An interlock inside a cleanroom chamber must sense each door and be able to hold it. This piece on the door does both.

Datum: midway between two M4 screws in the door's inner face; x toward the free edge, y up on one door and down on the other, z into the chamber.
- Screws at y = ±16 mm. The door seal begins at x = 12.5 mm, the window at x = -28 mm.
- With the door shut, the piece holds an 8 mm rod pressed in, its tip at x = 6, y = -16.5, z = 52 mm.
- A hook 3 mm thick, centred at y = -5.3 mm, swings across from x = 8.5 to -3.5 mm. It fills z = 26.7 to 45.2 mm and must hold the door after 0.8 mm of play.
- Everything passes a mouth from x = 0.5 to 10.5 and y = -25 to 8 mm, at z = 14 to 24 mm.
- Sideways setting of ±2.5 mm after the door is hung.
- Pull through the hook: 200 N.

400 a year.

One bent strip can push the rod with its end and take the hook in a hole. I laser-cut it from 3 mm stainless 304, fold it once to a right angle and passivate it.

The tongue's middle stands at x = 4.5 mm, so it bears on the rod's end 1.5 mm off centre, and it reaches 52 mm into the chamber. It is 27 mm wide at the end so that it covers both rod and hook, and still has 3 mm to the mouth above and below.

The eye runs from z = 23 to 46 mm, which gives the hook its 0.8 mm of play. It is 11 mm wide for a 3 mm hook, so a sagging door still locks.

A 10 mm strip joins tongue and foot. At 200 N it bends with 93 MPa (200 x 7 / 15), or about 120 MPa with the twist from the offset eye, under two thirds of the yield strength. The foot's screw holes are slots with 5 mm of travel.

CAD program (FreeCAD, mm):

```python
"""Striker. Origin, x and y are the brief's; z is reversed and runs out of the chamber, so the tongue lies at negative z."""

import math

import FreeCAD as App
import Part
from FreeCAD import Vector

CORE_RIGHT = 412
HOOK_T = 3
STRIKER_T = 3
STRIKER_R = 4
STRIKER_X, STRIKER_Y, STRIKER_SCREWS = CORE_RIGHT, 10, (-16, 16)
FOOT_X, FOOT_L, ADJUST = (-20, 8), 48, 5  # slots set the tongue sideways to its hook once the door hangs
TONGUE_X, NECK_W, NECK_L, TONGUE_W, TONGUE_L = 416.5, 10, 14, 27, 52
EYE, EYE_W = (23, 46), 11
ROD_Y = 6.5
HOOK_Y = ROD_Y - 0.3 - HOOK_T
HOOK_MID = HOOK_Y + HOOK_T / 2
CLEAR = {4: 4.5, 5: 5.5}
X, Y, Z = Vector(1, 0, 0), Vector(0, 1, 0), Vector(0, 0, 1)


def edges_along(shape, axis):
    return [e for e in shape.Edges if abs(e.tangentAt(e.FirstParameter).dot(axis)) > 0.999]


def line(a, b):
    return Part.makeLine(a, b)


def arc(a, b, c):
    return Part.Arc(a, b, c).toShape()


def slot(y, length, width, depth):
    h, r = length / 2, width / 2
    wire = Part.Wire([
        line(Vector(-h, y - r, 0), Vector(h, y - r, 0)),
        arc(Vector(h, y - r, 0), Vector(h + r, y, 0), Vector(h, y + r, 0)),
        line(Vector(h, y + r, 0), Vector(-h, y + r, 0)),
        arc(Vector(-h, y + r, 0), Vector(-h - r, y, 0), Vector(-h, y - r, 0)),
    ])
    return Part.Face(wire).extrude(Vector(0, 0, -depth))


inner, top = TONGUE_X - STRIKER_X - STRIKER_T / 2, NECK_W / 2
root, knee = inner - STRIKER_R, -STRIKER_T - STRIKER_R

# foot
foot = Part.makeBox(FOOT_X[1] - FOOT_X[0], FOOT_L, STRIKER_T, Vector(FOOT_X[0], -FOOT_L / 2, -STRIKER_T))
foot = foot.makeFillet(2, edges_along(foot, Z))
gap_x = root - STRIKER_T / 2
foot = foot.cut(Part.makeBox(FOOT_X[1] - gap_x, 2 * (top + STRIKER_T), STRIKER_T,
                             Vector(gap_x, -top - STRIKER_T, -STRIKER_T)))
for y in STRIKER_SCREWS:
    foot = foot.cut(slot(y, ADJUST, CLEAR[4], STRIKER_T))

# strap along the foot and round the bend
centre = Vector(root, -top, knee)
diagonal = Vector(math.sqrt(0.5), 0, math.sqrt(0.5))
outer_r = STRIKER_R + STRIKER_T
back_top, back_bottom = Vector(FOOT_X[0], -top, 0), Vector(FOOT_X[0], -top, -STRIKER_T)
strap = Part.Face(Part.Wire([
    line(back_top, centre + Z * outer_r),
    arc(centre + Z * outer_r, centre + diagonal * outer_r, centre + X * outer_r),
    line(centre + X * outer_r, centre + X * STRIKER_R),
    arc(centre + X * STRIKER_R, centre + diagonal * STRIKER_R, centre + Z * STRIKER_R),
    line(centre + Z * STRIKER_R, back_bottom),
    line(back_bottom, back_top),
])).extrude(Y * NECK_W)

# tongue
points = [(top, knee), (-top, knee), (-top, -NECK_L), (top - TONGUE_W, -NECK_L - 6),
          (top - TONGUE_W, -TONGUE_L), (top, -TONGUE_L), (top, knee)]
tongue = Part.Face(Part.makePolygon([Vector(inner, y, z) for y, z in points])).extrude(X * STRIKER_T)
tongue = tongue.makeFillet(3, [e for e in edges_along(tongue, X) if e.CenterOfMass.z < knee - 1])
eye = Part.makeBox(STRIKER_T, EYE_W, EYE[1] - EYE[0],
                   Vector(inner, HOOK_MID - STRIKER_Y - EYE_W / 2, -EYE[1]))
eye = eye.makeFillet(0.5, edges_along(eye, X))
tongue = tongue.cut(eye)

result = foot.fuse(strap).fuse(tongue).removeSplitter()
Part.show(result)
```
